This part carries a robot's forearm on its elbow axis J3, 300 a year. In mm from a point on the forearm's axis, 200 above J3, with x forward and y along J3, it holds the J3 reducer (280 body, 24 M12 on 304, y −50) and motor (114.3 pilot, four M12 on 200, y 34), three wrist motors (110 pilots, four M8 on 145, x 140; y/z 96/72, 109/−51, −27/60), two 42 mm needle cups for the first two motors' pinions at x 246, and the forearm (170 spigot, eleven M12 and an 8 mm dowel on 198, x 295). Gears up to 164 run in grease between motors and forearm. The wheels sit on three nested shafts that come out of the forearm; the innermost ends at x 160 and needs a stop there, which also holds the middle one. A user's socket needs a dry opening in front. A lug reaching y −55 sweeps round J3 out to 238; its 50 mm buffers strike at 198 radius and y −86, on rays 12° and 142° above forward, with 235 kN.

Six machine seats on four sides, a grease room and a stop that takes 235 kN call for one stiff, hollow piece. Ductile iron, sand-cast round a core package, gives that at this volume. Most walls are 12 to 18 mm thick.

The gear room lies between the wrist motors' wall and the forearm's flange. Two pinions mesh far from their motors, so their noses run in needle cups in the front wall.

Below, a 360 mm boss surrounds the J3 reducer, and a wall behind it carries the motor. The motor's threads stay blind, so they cannot leak.

A curved track round J3, cut through the rim of the boss, lets the lug pass, with 4 mm under its top. At one end the body itself takes the buffer. At the other the face would hang free, so a horn carries it, rooted along the boss.

Under the gear room a separate dry room takes cables to a socket window in front. Seats are machined after casting, and the rest is painted.

The model, in CadQuery:

```python
"""Elbow housing."""

import math
import cadquery as cq

SIDES = {"+X": (1, 0, 0), "-X": (-1, 0, 0), "+Y": (0, 1, 0), "-Y": (0, -1, 0), "+Z": (0, 0, 1), "-Z": (0, 0, -1)}


class Holes:
    def __init__(self, side, level, points, d, depth, kind="drill", pitch=None, runout=None):
        self.side, self.level, self.points = side, level, points
        self.d, self.depth, self.kind = d, depth, kind
        self.pitch, self.runout = pitch, runout


class Seat:
    def __init__(self, side, level, centre, d, depth):
        self.side, self.level, self.centre = side, level, centre
        self.d, self.depth = d, depth


def polar(radius, angle, centre=(0, 0)):
    return centre[0] + radius * math.cos(math.radians(angle)), centre[1] + radius * math.sin(math.radians(angle))


def ring(radius, count, start=0, centre=(0, 0)):
    return tuple(polar(radius, start + 360 * k / count, centre) for k in range(count))


def corners(u, v, centre=(0, 0)):
    return tuple((centre[0] + a * u, centre[1] + b * v) for a, b in ((1, 1), (-1, 1), (-1, -1), (1, -1)))


def shifted(points, by):
    return tuple((u + by[0], v + by[1]) for u, v in points)


def gauge_hole(side, level, at):
    """Each axis has one on either link; at its zero they stand side by side, and take the two pins of the zeroing gauge."""
    return Holes(side, level, [at], 6, 8, "ream")


AXIS = (0, 0)
PITCH = {3: 0.5, 4: 0.7, 5: 0.8, 6: 1, 8: 1.25, 10: 1.5, 12: 1.75, 16: 2}
STOCK = 3  # left on cast faces for machining
LEAD = 0.5  # lead-in chamfer of seats, spigots and shaft ends
SEAT = 0.07  # the circle-milled seat of a bought unit is so much over its nominal size
DRILL_POINT, JOBBER_POINT = 140, 118
TAP_RUNOUT, REAM_RUNOUT = 3, 2  # drilled deeper by so many pitches, or millimetres
DOWEL = 8
PILOT_NEEDLES = (35, 42, 12)
CUP_SEAT = 0.03
PLUG = (12, 1.5, 17, 12)
CONDUIT_CLAMP_PITCH = 66
ELBOW_OFFSET = 200
J3_RANGE = (-100, 74)
OVERRUN = 1
CRASH_ROOM = 4
BIG_SQUARE, BIG_PILOT, BIG_BOLTS = 180, 114.3, 100
SMALL_SQUARE, SMALL_PILOT, SMALL_BOLTS = 120, 110, 72.5
J3_UNIT_FLANGE, J3_UNIT_BODY, J3_UNIT_LENGTH, J3_UNIT_FLANGE_TO = 325, 280, 137, 80
J3_UNIT_CASE_BOLTS = ring(152, 24, 7.5)
J3_FACE = -130
J3_STOP_RADIUS, J3_STOP_BEARING, J3_STOP_SPREAD, J3_STOP_LEVEL = 198, 270, 27, -55
J3_ANVILS = {way: J3_STOP_BEARING + way * (J3_STOP_SPREAD + OVERRUN) + J3_RANGE[way > 0] for way in (-1, 1)}
LUG_BLEND = 5
ELBOW_AXIS = (0, -ELBOW_OFFSET)
HOUSING_BACK, HOUSING_FRONT, HOUSING_NEAR, HOUSING_FAR, HOUSING_WALL = 140, 295, -112, 190, 13
HOUSING_SECTION = [(HOUSING_NEAR, -350, 60), (HOUSING_FAR, -344, 115), (HOUSING_FAR, 150, 45), (60, 167, 100), (-92, 167, 35), (-96, 118, 20), (HOUSING_NEAR, 100, 20)]
GEAR_ROOM = [(-97, -112, 40), (177, -112, 30), (177, 138, 35), (60, 153, 80), (-80, 153, 25), (-97, 70, 40)]
GEAR_ROOM_X = (160, 271)
J3_BOSS_D, J3_BOSS_FACE, J3_MOTOR_FACE, J3_ROOM_D = 360, 26, 34, 336
HORN_FAR, HORN_TOE = 10, 60  # behind the track, the horn of J3's stop is rooted along the boss and ahead of its own face
J3_CASE_SEAT = J3_FACE + J3_UNIT_FLANGE_TO
HOUSING_WEB = [(165, 99, 0), (104, 96, 50), (48, 15, 80), (20, -42, 0), (165, -100, 0)]
SIDE_PAD = [(128, -62, 10), (158, -55, 12), (192, -116, 8), (210, -114, 6), (215, -134, 8), (165, -150, 10)]
WRIST_TRAINS = {4: (2, 80, 40, 37), 5: (2, 74, 46, -25), 6: (2, 36, 30, 114)}  # module, teeth of wheel and pinion, angle
MOTOR_AT = {axis: polar(module * (wheel + pinion) / 2, angle) for axis, (module, wheel, pinion, angle) in WRIST_TRAINS.items()}
WHEEL_X, SHAFT_TAIL = {4: 223, 5: 198, 6: 165}, 5
PILOT_FACE = 246
PILOT_SEATS = {axis: Seat("-X", PILOT_FACE, MOTOR_AT[axis], PILOT_NEEDLES[1] - CUP_SEAT, PILOT_NEEDLES[2] + 2) for axis in (4, 5)}
PILOT_POCKETS = Holes("-X", PILOT_FACE, [seat.centre for seat in PILOT_SEATS.values()], 30, 24)
SERVICE_AT = (48, -186)
SERVICE_WINDOW = (140, 56)
SERVICE_SCREWS = corners(90, 31)
HOUSING_SKIN = HOUSING_FRONT - STOCK  # the front where it stays as cast
ROOT_D = 228
ROOT_BORE = Seat("+X", HOUSING_FRONT, AXIS, 170, 33)
THRUST_FACE = Seat("+X", WHEEL_X[6] - SHAFT_TAIL - 0.5 + STOCK, AXIS, 22, STOCK)  # keeps the two inner shafts from working backward
MOTOR_SEATS = [Seat("-X", HOUSING_BACK, at, SMALL_PILOT + SEAT, 6) for at in MOTOR_AT.values()]
J3_BORE = Seat("-Y", J3_CASE_SEAT, ELBOW_AXIS, J3_UNIT_BODY + SEAT, 20)
J3_MOTOR_SEAT = Seat("+Y", J3_MOTOR_FACE, ELBOW_AXIS, BIG_PILOT + SEAT, 8)
ROOT_TAPS = Holes("+X", HOUSING_FRONT, ring(99, 12)[:3] + ring(99, 12)[4:], 12, 23, "tap")
ROOT_DOWEL = Holes("+X", HOUSING_FRONT, [(0, 99)], DOWEL, 11, "ream")
WRIST_MOTOR_TAPS = Holes("-X", HOUSING_BACK, [p for at in MOTOR_AT.values() for p in ring(SMALL_BOLTS, 4, 45, at)], 8, 15, "tap")
J3_CASE_TAPS = Holes("-Y", J3_CASE_SEAT, shifted(J3_UNIT_CASE_BOLTS, ELBOW_AXIS), 12, 24, "tap")
J3_MOTOR_TAPS = Holes("+Y", J3_MOTOR_FACE, ring(BIG_BOLTS, 4, 45, ELBOW_AXIS), 12, 17.5, "tap", runout=2)  # they stay blind over the grease room
J3_PORTS = Holes("+Y", J3_BOSS_FACE, [polar(112, a, ELBOW_AXIS) for a in (160, 270)], PLUG[0], 25, "tap", pitch=PLUG[1])
GLAND_TAP = Holes("+Y", HOUSING_FAR, [(205, -186)], 16, HOUSING_WALL + 3, "tap", pitch=1.5)
SERVICE_TAPS = Holes("+X", HOUSING_SKIN, shifted(SERVICE_SCREWS, SERVICE_AT), 8, 16, "tap")
HOUSING_PORTS = [Holes("-Y", HOUSING_NEAR, [(225, 2)], PLUG[0], 18, "tap", pitch=PLUG[1]), Holes("-Y", HOUSING_NEAR - 8, [(158, -95)], PLUG[0], 16, "tap", pitch=PLUG[1])]
DRAIN_WAY = Holes("-Y", HOUSING_PORTS[1].level, HOUSING_PORTS[1].points, 10, 48)  # from the lower plug into the gear room
HOUSING_ZERO = gauge_hole("-X", -J3_BOSS_D / 2, (-35, -ELBOW_OFFSET))
ELBOW_CLAMP_AT = (215, 25)
ELBOW_CLAMP_TAPS = Holes("+Y", HOUSING_FAR + 20, ring(CONDUIT_CLAMP_PITCH / 2, 2, 90, ELBOW_CLAMP_AT), 6, 17, "tap")


def point(side, level, at=AXIS):
    u, v = at
    return {"X": (level, u, v), "Y": (u, level, v), "Z": (u, v, level)}[side[-1]]


def spot(side, level, at=AXIS):
    """A place on a face, with z pointing to that side."""
    return cq.Location(cq.Plane(point(side, level, at), (0, 1, 0) if side[1] == "X" else (1, 0, 0), SIDES[side]))


def across(axis, level=0):
    """The workplane square to an axis, whose coordinates are the other two."""
    return cq.Workplane({"X": "YZ", "Y": "XZ", "Z": "XY"}[axis], origin=point(axis, level))


def along_normal(axis, distance):
    """The normal of the XZ plane points to -Y."""
    return -distance if axis == "Y" else distance


def outline(points):
    """A polygon through (u, v) or (u, v, corner radius)."""
    if sum(a[0] * b[1] - a[1] * b[0] for a, b in zip(points, [*points[1:], points[0]])) < 0:
        points = points[::-1]
    shape = cq.Sketch().face(cq.Wire.makePolygon([cq.Vector(p[0], p[1], 0) for p in points], close=True))
    for u, v, radius in (p for p in points if len(p) > 2 and p[2]):
        shape = shape.vertices(cq.selectors.NearestToPointSelector((u, v, 0))).fillet(radius).reset()
    return shape


def disc(d, *centres):
    return cq.Sketch().push(centres or [AXIS]).circle(d / 2)


def slab(sketch, axis, start, end, edge=0):
    """Extrudes a sketch along an axis, and rounds the edges of both ends."""
    body = across(axis, start).placeSketch(sketch).extrude(along_normal(axis, end - start))
    if edge:
        body = body.faces(f"<{axis} or >{axis}").edges().fillet(edge)
    return body


def ruled_loft(axis, *sections):
    """Lofts through (level, sketch) along an axis."""
    placed = [sketch.moved(cq.Location((0, 0, along_normal(axis, level)))) for level, sketch in sections]
    return across(axis).placeSketch(*placed).loft(ruled=True)


def spin(points, axis, centre=AXIS):
    """Revolves (radius, level) or (radius, level, corner radius), closed to the axis."""
    closed = [(0, points[0][1])] * bool(points[0][0]) + list(points) + [(0, points[-1][1])] * bool(points[-1][0])
    body = cq.Workplane("XZ").placeSketch(outline(closed)).revolve(360, (0, 0, 0), (0, 1, 0))
    return cq.Workplane(obj=body.val().moved(spot("+" + axis, 0, centre)))


def pitch_of(holes):
    return holes.pitch or PITCH[holes.d]


def drilled(holes):
    """Diameter and depth of the drill that goes first."""
    if holes.kind == "tap":
        return round(holes.d - pitch_of(holes) + 0.01, 1), holes.depth + (holes.runout or TAP_RUNOUT) * pitch_of(holes)
    if holes.kind == "ream":
        return holes.d - 0.2, holes.depth + REAM_RUNOUT
    return holes.d, holes.depth + 1


def drill(body, *patterns, angle=DRILL_POINT):
    tools = []
    for holes in patterns:
        d, depth = drilled(holes)
        tip = d / 2 / math.tan(math.radians(angle / 2)) if d <= 25 else 0
        steps = [(holes.d / 2, 0), (holes.d / 2, -holes.depth), (d / 2, -holes.depth), (d / 2, -depth), (0, -depth - tip)]
        tool = spin(list(dict.fromkeys(steps)), "Z").val()
        tools += [tool.moved(spot(holes.side, holes.level, at)) for at in holes.points]
    return body.newObject([body.val().cut(*tools).clean()])


def bore(body, *seats):
    for seat in seats:
        tool = spin([(seat.d / 2 + LEAD, 0), (seat.d / 2, -LEAD), (seat.d / 2, -seat.depth)], "Z").val()
        body = body.cut(cq.Workplane(obj=tool.moved(spot(seat.side, seat.level, seat.centre))))
    return body


def skim(sketch, side, level, height=2 * STOCK):
    """The stock to take off a cast face."""
    return slab(sketch, side[1], level, level + height * sum(SIDES[side]))


def wrist_motor_pads(grown=0):
    pad = panel((SMALL_SQUARE + 6 + grown, SMALL_SQUARE + 6 + grown), 10)
    return cq.Sketch().push(list(MOTOR_AT.values())).each(lambda at: pad.moved(at)).clean()


def j3_motor_pad(grown=0):
    return outline([(*p, 20) for p in corners(BIG_SQUARE / 2 + grown, BIG_SQUARE / 2 + grown, ELBOW_AXIS)])


def root_pad(grown=0):
    return cq.Sketch().circle(ROOT_D / 2 - 3 + grown).push([(0, 75)]).ellipse(72 + grown, 80 + grown).clean()


def on_j3_stop(way, along, behind=0):
    """A point of the face that a J3 buffer strikes: way is 1 with the forearm down, and -1 with it up."""
    return polar(along, J3_ANVILS[way], polar(behind, J3_ANVILS[way] + way * 90, ELBOW_AXIS))


def stop_horn(reach):
    """Carries the face that stops the raised forearm out past the boss"""
    return outline([on_j3_stop(-1, 150, -HORN_TOE), on_j3_stop(-1, reach, -2), (*on_j3_stop(-1, reach - 4, 12), 10), polar(J3_BOSS_D / 2 - 4, 108, ELBOW_AXIS)])


def front_bevel(size):
    """Across the edge between the housing's near side and its front."""
    x, y = HOUSING_SKIN + 2, HOUSING_NEAR - 2
    return outline([(x, y), (x - size, y), (x, y + size)])


def elbow_casting():
    wall, back, track, track_floor = HOUSING_WALL, HOUSING_BACK + 2, J3_STOP_RADIUS + 45, J3_STOP_LEVEL + CRASH_ROOM
    cable_room = (
        slab(outline([(HOUSING_NEAR + wall, -337, 48), (HOUSING_FAR - wall, -331, 102), (HOUSING_FAR - wall, -126, 12), (HOUSING_NEAR + wall, -126, 12)]), "X", 158, HOUSING_SKIN - wall, 6)
        .cut(slab(disc(J3_BOSS_D + 2, ELBOW_AXIS), "Y", HOUSING_NEAR, J3_BOSS_FACE - 5))
        .cut(slab(disc(2 * (track + wall), ELBOW_AXIS), "Y", HOUSING_NEAR, track_floor + wall))
        .cut(slab(front_bevel(48), "Z", -120, -360))
    )
    track_room = (
        slab(outline([on_j3_stop(1, 100), on_j3_stop(1, 400), polar(600, 260, ELBOW_AXIS), on_j3_stop(-1, 400), on_j3_stop(-1, 100)]), "Y", HOUSING_NEAR - 10, track_floor, LUG_BLEND)
        .intersect(slab(disc(2 * track, ELBOW_AXIS).circle(J3_ROOM_D / 2 - 1, mode="s"), "Y", HOUSING_NEAR - 10, 0))
    )
    housing = (
        slab(outline(HOUSING_SECTION), "X", back, HOUSING_SKIN, 12)
        .cut(ruled_loft("Z", (-30, front_bevel(8)), (-130, front_bevel(30)), (-360, front_bevel(30))))
        .union(spin([(J3_BOSS_D / 2, HOUSING_NEAR, 4), (J3_BOSS_D / 2, J3_BOSS_FACE, 14)], "Y", ELBOW_AXIS))
        .union(slab(j3_motor_pad(), "Y", J3_BOSS_FACE - STOCK, J3_MOTOR_FACE + STOCK))
        .union(slab(outline([(20, -376), (200, -338), (200, -60), (20, -24)]), "Y", -45, -15, 5))
        .union(ruled_loft("Y", *[(y, stop_horn(reach)) for y, reach in ((HOUSING_NEAR + 1, J3_STOP_RADIUS + 14), (track_floor + 12, track - 5), (HORN_FAR, J3_STOP_RADIUS + 14))]))
        .union(slab(outline(HOUSING_WEB), "Y", HOUSING_NEAR, HOUSING_NEAR + 16, 4))
        .union(slab(outline(SIDE_PAD), "Y", HOUSING_PORTS[1].level, HOUSING_NEAR + 8, 3))
        .union(slab(wrist_motor_pads(), "X", HOUSING_BACK - STOCK, back + 12))
        .union(slab(root_pad(), "X", GEAR_ROOM_X[1], HOUSING_FRONT + STOCK))
        .union(slab(outline([(*p, 8) for p in corners(20, 48, ELBOW_CLAMP_AT)]), "Y", HOUSING_FAR - 5, ELBOW_CLAMP_TAPS.level))
    )
    for x in (185, 250):  # bosses that the user may drill
        housing = housing.union(spin([(15, 160), (13, 175, 3)], "Z", (x, -50)))
    # gear room, cable room and the room of the J3 reducer
    pilot, floor = J3_UNIT_BODY / 2, J3_FACE + J3_UNIT_LENGTH + 2
    return (
        housing.cut(slab(outline(GEAR_ROOM), "X", *GEAR_ROOM_X, 5))
        .union(slab(disc(18, *WRIST_MOTOR_TAPS.points), "X", GEAR_ROOM_X[0] - 1, GEAR_ROOM_X[0] + 3))
        .union(slab(disc(THRUST_FACE.d - 2), "X", GEAR_ROOM_X[0] - 1, THRUST_FACE.level))
        .union(slab(disc(58, *PILOT_POCKETS.points), "X", PILOT_FACE, GEAR_ROOM_X[1] + 1))
        .union(slab(disc(ROOT_D - 8), "X", HOUSING_FRONT - ROOT_BORE.depth, GEAR_ROOM_X[1] + 1))
        .cut(slab(disc(ROOT_BORE.d - 2 * STOCK), "X", GEAR_ROOM_X[1] - 10, HOUSING_FRONT + STOCK))
        .cut(slab(disc(SMALL_PILOT - 2 * STOCK, *MOTOR_AT.values()), "X", HOUSING_BACK - STOCK, GEAR_ROOM_X[0] + 10))
        .cut(cable_room)
        .cut(track_room)
        .cut(slab(panel(SERVICE_WINDOW, 10, SERVICE_AT), "X", HOUSING_SKIN - 2 * wall, HOUSING_SKIN))
        .cut(spin([(J3_ROOM_D / 2, HOUSING_NEAR - 10), (J3_ROOM_D / 2, J3_CASE_SEAT - STOCK), (pilot - STOCK, J3_CASE_SEAT - STOCK), (pilot - STOCK, J3_CASE_SEAT + 16), (pilot + 3, J3_CASE_SEAT + 22), (pilot + 3, J3_CASE_SEAT + 35), (pilot + 22, J3_CASE_SEAT + 38, 6), (pilot + 22, floor, 6), (BIG_PILOT / 2 - STOCK, floor), (BIG_PILOT / 2 - STOCK, J3_MOTOR_FACE + STOCK)], "Y", ELBOW_AXIS))
    )


def make_elbow_housing():
    housing = (
        elbow_casting()
        .cut(skim(root_pad(1), "+X", HOUSING_FRONT))
        .cut(skim(wrist_motor_pads(1), "-X", HOUSING_BACK))
        .cut(skim(j3_motor_pad(1), "+Y", J3_MOTOR_FACE))
        .cut(skim(disc(J3_UNIT_FLANGE + 4, ELBOW_AXIS), "-Y", J3_CASE_SEAT))
        .cut(skim(disc(THRUST_FACE.d), "+X", THRUST_FACE.level - STOCK))
    )
    housing = bore(housing, ROOT_BORE, *MOTOR_SEATS, *PILOT_SEATS.values(), J3_BORE, J3_MOTOR_SEAT)
    housing = drill(housing, ROOT_TAPS, ROOT_DOWEL, WRIST_MOTOR_TAPS, J3_CASE_TAPS, J3_MOTOR_TAPS, SERVICE_TAPS, *HOUSING_PORTS, J3_PORTS, GLAND_TAP, ELBOW_CLAMP_TAPS, PILOT_POCKETS, HOUSING_ZERO)
    return drill(housing, DRAIN_WAY, angle=JOBBER_POINT)


def panel(size, radius, centre=AXIS):
    return outline([(*p, radius) for p in corners(size[0] / 2, size[1] / 2, centre)])


result = make_elbow_housing()
```
